A 20 kg battery stands on the 6 mm steel floor of a robot's hull and must not slide when the robot brakes, bumps or climbs 25 degrees; allow 3 g sideways, about 590 N. The pack is 400 × 236 mm with upright corners of 8 mm radius. It is let down from above by its handles, and clamps on top keep it from rising. One of these pieces locates each end of the pack. Measured from the pack's middle, bulkheads stand at 150 mm across its width and the hull's walls at 255 mm along its length. The space is dry, under nitrogen. 120 a year.

Because clamps hold the pack down, this piece only has to stop it sliding, and a low rim does that. I make it a flat U of 6 mm mild steel, laser-cut and welded to the floor, then painted with the hull. There is no bend and no screw.

The pocket stands 1 mm off the pack all round, enough to let it down by hand without jamming. Its inner corners have 9 mm radius, to follow the pack's 8. The two arms reach 29 mm along the pack's sides, so one shape stops it both lengthwise and sideways.

The rim is 18 wide. Its outside lies 137 from the middle across the pack and 219 along it, which leaves 13 to the bulkheads and 36 to the walls. The welding torch fits into the 36, but its nozzle, about 18 wide, doesn't fit into the 13, so both cradles are welded to the floor before the bulkheads go in. Against 590 N, a rim of this section is hardly loaded.

CAD program (build123d, mm):

```python
"""Battery cradle."""

from functools import cache
from build123d import *

LUG_T = 6
BATTERY = (400, 236, 170)
CRADLE_PLAY = 1


def both(value, middle=0):
    return (middle - value, middle + value)


def block(xs, ys, zs, radius=0, bevel=0, mode=Mode.ADD, plane=Plane.XY):
    """A box between these limits, with its upright edges rounded or bevelled."""
    with BuildSketch(plane.offset(min(zs))) as plan:
        with Locations((sum(xs) / 2, sum(ys) / 2)):
            Rectangle(abs(xs[1] - xs[0]), abs(ys[1] - ys[0]))
        if radius:
            fillet(plan.vertices(), radius)
        if bevel:
            chamfer(plan.vertices(), bevel)
    extrude(plan.sketch, abs(zs[1] - zs[0]), mode=mode)


def plate(xs, ys, t, radius=0):
    block(xs, ys, (0, t), radius)


@cache
def make_battery_cradle():
    """A shoe on the floor round one end of the battery."""
    x, y = (size / 2 + CRADLE_PLAY for size in BATTERY[:2])
    with BuildPart() as part:
        plate((x - 30, x + 18), both(y + 18), LUG_T, 6)
        block(both(x), both(y), (0, LUG_T), 8 + CRADLE_PLAY, mode=Mode.SUBTRACT)
    return part.part


result = make_battery_cradle()
```
